- First link of a SCARA robot, between two reducers. Datum: shoulder axis and shoulder reducer's output face (z 0); the elbow lies at x −325.
- Shoulder reducer, below: 85 mm pilot, sixteen M4 threads on 77 mm. A fixed 110 mm ring ends at z −8.
- Elbow reducer, above: output face at z 31.5, pilot 70, sixteen M3 threads on 62 mm. Its outer screw heads come down to z 41.5.
- Both reducers are screwed on from the far side and hold grease.
- A steel stop block, 50 wide, front at x 52, two M5 at (59, ±18.5), is 11.5 thick, ends at z −5.5 with a lug below that, and takes the shoulder's runaway thrust sideways.
- Two elbow stop screws, M8, at 62.5 mm from the elbow axis, 6.8° either side of the line to the shoulder.
- Plastic caps close both ends.
- Load: 350 N upward, up to 600 mm from the shoulder and 275 mm from the elbow; torque 178 N m.
- Mass counts. 1,500 a year.

With the elbow at a right angle, 350 N at 275 mm twists this link with 96 N m. A closed box resists that best for its mass, so I cast A356 round a sand core in a gravity die. Pressure dies cannot hold such a core, and milling from solid would waste most of an 8 kg billet.

Floor and roof are 6 mm, with a 5 mm rib along the middle. The core is held through the two screw wells and a third opening, 25 mm across, which is plugged later.

Each reducer is bolted to a 10 mm deck, reached through a 92 mm well from above at the shoulder and a 76 mm well from below at the elbow. The decks stay closed in the middle, so they hold the grease.

The tail is solid. A milled pocket 10 mm deep takes the stop block's thrust on its side walls, not on the two M5 screws. The casting is painted after milling.

CAD program (build123d, mm):

```python
"""Inner arm. Here z 0 is the underside of its floor; the shoulder reducer's output face, the brief's z 0, lies at z 4."""

from collections import namedtuple
from functools import cache
from math import asin, copysign, cos, degrees, radians, sin, tan
from build123d import *

INNER_LINK = 325
ELBOW_RANGE = 153
ARM_Z = 260
TRAY_Z = 318
STOP_R, STOP_OVERRUN = 62.5, 2
STOP_HEAD_D = 13
STOP_BOOT = (13, 26)
STOP_BLOCK = [(52, 25), (65, 25), (68, 6)]
STOP_POCKET_H, STOP_POCKET_R, STOP_POCKET_PLAY, STOP_BLOCK_SCREWS = 10, 4.2, 0.2, [(59, -18.5), (59, 18.5)]
ZERO_PIN_D, SHOULDER_ZERO, ELBOW_ZERO = 5, 120, 140  # a gauge pin holds each joint at zero while its encoder is set
PITCH = {3: 0.5, 4: 0.7, 5: 0.8, 8: 1.25}
CLEARANCE = {3: 3.4, 4: 4.5, 5: 5.5, 8: 9}
LEAD_IN = 0.5
EDGE_BREAK = 0.4
STOCK, CAST_DRAFT, CAST_FILLET = 2, 2, 3
DRILL_POINT = 140
Reducer = namedtuple("Reducer", "d ring_h length circle screw out_d out_circle race roller cup brim_seal out_seal deck")  # deck: the wall to its motor
SIZE_25 = Reducer(110, 24, 37, 102, 4, 85, 77, 91, 3, 63, 90, 66, 14)
SIZE_20 = Reducer(90, 20.5, 33.5, 84, 3, 70, 62, 74, 2.5, 51, 60, 53, 11)
OUTPUT_SCREWS = 16
COLUMN_TOP = 237
RING_H = 12.5
RING_POCKET = 22.5
RING_SEAT = RING_H - RING_POCKET
ARM_H, ARM_CHAMFER, ARM_BULGE, ARM_WALL, END_ROUNDING = 45, 3.5, 2, 6, 1.4
ARM_RIB, CORE_OVERHANG, CORE_TAIL, CORE_CORNER = (150, 5), 67, 50, 40  # the tail is solid over the stop block
CORE_HOLE_X = -70
CORE_HOLE_D = 25
ArmEnd = namedtuple("ArmEnd", "seam turn half length corner tab_x tab_y")
REAR_END, FRONT_END = ArmEnd(29, 0, 66.5, 50, 33, 18, 41), ArmEnd(-359, 180, 62.5, 54, 36, 34, 20)
END_CROWN = 13
END_DRAFT = 1.5
END_WALL = 2.5
END_GAP = 0.6
END_LAND = 1  # the caps' rims end blunt, and the arm's ends follow them
TAB_T = 3
TAB_BACK = 20
TAB_SLOT = 16
ARM_BOSS_D, ARM_BOSS_H, ARM_DECK, GREASE_H, GATE_PAD_X = 102, 3, 10, 4, 74.5
Well = namedtuple("Well", "d floor cap circle grease")
SHOULDER_WELL = Well(92, 88, 116, 106, 56)
ELBOW_WELL = Well(76, 72, 100, 90, 44)
WELL_CAP_T = 3
WELL_RIM = 9
PRY_NOTCH_X = -60
PRY_NOTCH_W = 4
HEAD_RELIEF_D, HEAD_RELIEF_H = 94, 1  # under the elbow reducer's screw heads
SHOULDER_POCKET = COLUMN_TOP + RING_SEAT + SIZE_25.length - ARM_Z
ELBOW_BOSS_H = 9.5
ELBOW_SEAT = SIZE_20.ring_h - ELBOW_BOSS_H
ELBOW_POCKET = ARM_Z + ARM_H - (TRAY_Z + ELBOW_SEAT - SIZE_20.length)


def polar(r, angle, x=0):
    return (x + r * cos(radians(angle)), r * sin(radians(angle)))


def circle_of(d, count, start=0, x=0):
    return [polar(d / 2, start + 360 * k / count, x) for k in range(count)]


def pair(dx, dy, at=(0, 0)):
    return [(at[0] + side * dx / 2, at[1] + side * dy / 2) for side in (-1, 1)]


def above(z):
    return Plane.XY.offset(z)


def below(z):
    return Plane((0, 0, z), x_dir=(1, 0, 0), z_dir=(0, 0, -1))


def from_below(point):
    return [(point[0], -point[1])]


def stop_places(reach, facing, x=0):
    """Two stop screws that the buffer meets just past the joint's range."""
    angle = 180 - reach - STOP_OVERRUN - degrees(asin((STOP_HEAD_D + STOP_BOOT[1]) / 2 / STOP_R))
    return [polar(STOP_R, facing + side * angle, x) for side in (-1, 1)]


def output_screws(reducer, x=0):
    return circle_of(reducer.out_circle, OUTPUT_SCREWS, 0, x)


def end_place(end):
    return Location((end.seam, 0, 0), (0, 0, end.turn))


def tab_holes(end):
    return pair(0, 2 * end.tab_y, (end.tab_x, 0))


def tab_screws(end):
    return [(end.seam + cos(radians(end.turn)) * x, y) for x, y in tab_holes(end)]


CENTRE = [(0, 0)]
Holes = namedtuple("Holes", "kind d depth face at")
ARM_HOLES = {
    "shoulder screw holes": Holes("drill", CLEARANCE[4], ARM_DECK + STOCK, below(SHOULDER_POCKET), output_screws(SIZE_25)),
    "elbow cap threads": Holes("tap through", 3, WELL_RIM - WELL_CAP_T, below(WELL_CAP_T), pair(ELBOW_WELL.circle, 0, (-INNER_LINK, 0))),
    "end cap threads": Holes("tap", 3, 6, below(TAB_T), tab_screws(REAR_END) + tab_screws(FRONT_END)),
    "stop block threads": Holes("tap", 5, 11.5, below(STOP_POCKET_H), STOP_BLOCK_SCREWS),
    "shoulder zero hole": Holes("ream", ZERO_PIN_D, 8, below(0), from_below(polar(STOP_R, SHOULDER_ZERO))),
    "elbow zero hole": Holes("ream through", ZERO_PIN_D, ARM_H, above(ARM_H), [polar(STOP_R, ELBOW_ZERO, -INNER_LINK)]),
    "elbow screw holes": Holes("drill", CLEARANCE[3], ARM_DECK + STOCK, above(ARM_H - ELBOW_POCKET), output_screws(SIZE_20, -INNER_LINK)),
    "shoulder cap's front thread": Holes("tap through", 3, WELL_RIM - WELL_CAP_T, above(ARM_H - WELL_CAP_T), pair(SHOULDER_WELL.circle, 0)[:1]),
    "shoulder cap's rear thread": Holes("tap", 3, WELL_RIM - WELL_CAP_T, above(ARM_H - WELL_CAP_T), pair(SHOULDER_WELL.circle, 0)[1:]),
    "stop threads": Holes("tap", 8, 14, above(ARM_H), stop_places(ELBOW_RANGE, 0, -INNER_LINK)),
}


def outline(points, plane=Plane.XY):
    """A polygon that faces along its plane's normal."""
    area = sum(a[0] * b[1] - b[0] * a[1] for a, b in zip(points, [*points[1:], points[0]]))
    with BuildSketch(plane) as sketch:
        Polygon(*(points if area > 0 else points[::-1]), align=None)
    return sketch.sketch


def turned(profile, mode=Mode.ADD, x=0):
    """Revolves (diameter, z) corners about an upright axis."""
    revolve(outline([(x + d / 2, z) for d, z in profile], Plane.XZ), Axis((x, 0, 0), (0, 0, 1)), mode=mode)


def boss(d, z0, z1, at=CENTRE, mode=Mode.ADD):
    with Locations(*[(x, y, (z0 + z1) / 2) for x, y in at]):
        Cylinder(d / 2, abs(z1 - z0), mode=mode)


def bore(d, z0, z1, at=CENTRE):
    boss(d, z0, z1, at, Mode.SUBTRACT)


def drafted(d, z0, z1, x=0, draft=CAST_DRAFT, mode=Mode.ADD):
    """A round boss or core, d across at z0, that narrows toward z1."""
    turned([(0, z0), (d, z0), (d - 2 * abs(z1 - z0) * tan(radians(draft)), z1), (0, z1)], mode, x)


def seat(d, mouth, floor, x=0, lead=LEAD_IN):
    """A bored seat with a lead-in chamfer."""
    turned([(0, mouth), (d + 2 * lead, mouth), (d, mouth + copysign(lead, floor - mouth)), (d, floor), (0, floor)], Mode.SUBTRACT, x)


def block(size, z0, z1, r=0, at=CENTRE, mode=Mode.ADD, taper=0):
    with BuildSketch(above(z0)) as sketch:
        with Locations(*at):
            RectangleRounded(*size, r) if r else Rectangle(*size)
    extrude(sketch.sketch, z1 - z0, taper=taper, mode=mode)


def pilot_drill(holes):
    """Diameter and full depth of the drill that goes ahead of a tap or reamer."""
    if holes.kind.startswith("tap"):
        return holes.d - PITCH[holes.d], holes.depth + 2 * PITCH[holes.d]
    return round(holes.d - 0.2, 1), holes.depth + 1


def hole_tool(holes):
    with BuildPart() as tool:
        boss(holes.d, 0, -holes.depth)
        if holes.kind in ("tap", "ream"):
            d, depth = pilot_drill(holes)
            turned([(0, 0), (d, 0), (d, -depth), (0, -depth - d / 2 / tan(radians(DRILL_POINT / 2)))])
    return tool.part


def drill(table):
    for holes in table.values():
        tool = hole_tool(holes)
        with Locations(*[holes.face.location * Pos(*p) for p in holes.at]):
            add(tool, mode=Mode.SUBTRACT)


def bulged(plan, land=0):
    """The arm's flank, a shallow arc between two chamfers, round plan(inset, z); inside a cap each chamfer ends in a land."""
    rim, knee = ARM_BULGE + ARM_CHAMFER, ARM_CHAMFER + land
    heel = rim - land * tan(radians(CAST_DRAFT))
    sections = [plan(*level) for level in ((heel, land), (ARM_BULGE, knee), (0, ARM_H / 2), (ARM_BULGE, ARM_H - knee), (heel, ARM_H - land))]
    with BuildPart() as body:
        for first, last in ((0, 2), (1, 4), (3, 5)):
            loft(sections[first:last])
        if land:
            loft([plan(rim, 0), sections[0]])
            loft([sections[-1], plan(rim, ARM_H)])
    return body.part


@cache
def arm_end(end, wall=0):
    """A rounded end, from its seam along +x."""
    def plan(inset, z):
        tip, half = end.length - END_ROUNDING * inset - wall, end.half - inset - wall
        x = tip - END_CROWN
        y = half - x * tan(radians(END_DRAFT))
        with BuildSketch(above(z)) as sketch:
            with BuildLine():
                ThreePointArc((x, -y), (tip, 0), (x, y))
                Polyline((x, y), (0, half), (0, -half), (x, -y))
            make_face()
            fillet(sketch.vertices().group_by(Axis.X)[-1], end.corner - inset - wall)
        return sketch.sketch
    return bulged(plan, END_LAND if wall else 0)


def arm_middle_plan(inset, z):
    return outline([(end.seam, side * (end.half - inset)) for end, side in ((REAR_END, -1), (REAR_END, 1), (FRONT_END, 1), (FRONT_END, -1))], above(z))


@cache
def arm_outside():
    with BuildPart() as body:
        add(bulged(arm_middle_plan))
        add([end_place(end) * arm_end(end, END_WALL + END_GAP) for end in (REAR_END, FRONT_END)])
        drafted(ARM_BOSS_D, 0, -ARM_BOSS_H - STOCK)
        drafted(SIZE_25.out_d - 2 * STOCK, -ARM_BOSS_H - STOCK, SHOULDER_POCKET - STOCK, mode=Mode.SUBTRACT)
        drafted(SIZE_20.out_d - 2 * STOCK, ARM_H, ARM_H - ELBOW_POCKET + STOCK, -INNER_LINK, mode=Mode.SUBTRACT)
    return body.part


@cache
def arm_room():
    """The cored hollow, with a well to each reducer's screws, from above at the shoulder and from below at the elbow."""
    shoulder_deck, elbow_deck = SHOULDER_POCKET + ARM_DECK + STOCK, ARM_H - ELBOW_POCKET - ARM_DECK - STOCK
    side_wall, overhang = ARM_WALL + ARM_BULGE, CORE_OVERHANG
    with BuildPart() as room:
        ends = ((CORE_TAIL, REAR_END.half - side_wall), (-INNER_LINK - overhang, FRONT_END.half - side_wall))
        extrude(outline([*ends, *[(x, -y) for x, y in ends[::-1]]], above(ARM_WALL)), ARM_H - 2 * ARM_WALL)
        fillet(room.edges().filter_by(Axis.Z), CORE_CORNER)
        block(ARM_RIB, 0, ARM_H, 2, [(-INNER_LINK / 2, 0)], Mode.SUBTRACT)
        fillet(room.edges().filter_by(Plane.XY), CAST_FILLET + 1)
        block((2 * overhang, 3 * overhang), 0, shoulder_deck, at=[(overhang - ARM_BOSS_D / 2 - 1, 0)], mode=Mode.SUBTRACT)
        block((2 * STOP_R + 16, 3 * overhang), ARM_H, elbow_deck, at=[(-INNER_LINK, 0)], mode=Mode.SUBTRACT)
        block((SHOULDER_WELL.cap + 2 * ARM_WALL, 3 * overhang), ARM_H, ARM_H - WELL_RIM, mode=Mode.SUBTRACT)
        block((2 * overhang + STOCK, 3 * overhang), 0, WELL_RIM, at=[(-INNER_LINK, 0)], mode=Mode.SUBTRACT)
        boss(SHOULDER_WELL.d, shoulder_deck, ARM_H)
        boss(ELBOW_WELL.d, 0, elbow_deck, [(-INNER_LINK, 0)])
        boss(CORE_HOLE_D - 2 * STOCK, 0, ARM_WALL, [(CORE_HOLE_X, 0)])
    return room.part


def stop_pocket(inset=0):
    """Open to the rear; its two ends take the stop block's thrust."""
    front, half = STOP_BLOCK[0]
    with BuildSketch() as sketch:
        with Locations((front + half, 0)):
            RectangleRounded(*2 * [2 * (half - inset) + STOP_POCKET_PLAY], STOP_POCKET_R - inset)
    return sketch.sketch


def tab_recesses(inset=0):
    """Open to the arm's ends; the caps' tabs slide into them."""
    with BuildSketch() as sketch:
        for x, y in tab_screws(REAR_END) + tab_screws(FRONT_END):
            SlotCenterPoint((x + copysign(TAB_BACK, x), y), (x, y), TAB_SLOT - 2 * inset)
    return sketch.sketch


elbow, elbow_seat = [(-INNER_LINK, 0)], ARM_H - ELBOW_POCKET
with BuildPart() as arm:
    add(arm_outside())
    add(arm_room(), mode=Mode.SUBTRACT)
    bore(ARM_BOSS_D, -ARM_BOSS_H, -ARM_BOSS_H - STOCK)
    chamfer(arm.faces().sort_by(Axis.Z)[0].outer_wire().edges(), EDGE_BREAK)
    split(bisect_by=Plane.YZ.offset(GATE_PAD_X), keep=Keep.BOTTOM)
    seat(SIZE_25.out_d, -ARM_BOSS_H, SHOULDER_POCKET)
    bore(SHOULDER_WELL.grease, SHOULDER_POCKET, SHOULDER_POCKET + GREASE_H)
    bore(SHOULDER_WELL.floor, SHOULDER_POCKET + ARM_DECK, ARM_H)
    seat(SHOULDER_WELL.cap, ARM_H, ARM_H - WELL_CAP_T, lead=EDGE_BREAK)
    with BuildSketch(above(ARM_H)):
        SlotCenterPoint((-SHOULDER_WELL.circle / 2, 0), (PRY_NOTCH_X, 0), PRY_NOTCH_W)
    extrude(amount=-WELL_CAP_T, mode=Mode.SUBTRACT)
    extrude(stop_pocket(), STOP_POCKET_H, mode=Mode.SUBTRACT)
    seat(CORE_HOLE_D, 0, ARM_WALL, CORE_HOLE_X)
    seat(HEAD_RELIEF_D, ARM_H, ARM_H - HEAD_RELIEF_H, -INNER_LINK, EDGE_BREAK)
    seat(SIZE_20.out_d, ARM_H - HEAD_RELIEF_H, elbow_seat, -INNER_LINK)
    bore(ELBOW_WELL.grease, elbow_seat - GREASE_H, elbow_seat, elbow)
    bore(ELBOW_WELL.floor, 0, elbow_seat - ARM_DECK, elbow)
    seat(ELBOW_WELL.cap, 0, WELL_CAP_T, -INNER_LINK, EDGE_BREAK)
    extrude(tab_recesses(), TAB_T, mode=Mode.SUBTRACT)
    extrude(tab_recesses(-EDGE_BREAK), EDGE_BREAK, taper=45, mode=Mode.SUBTRACT)
    drill(ARM_HOLES)

result = arm.part
```
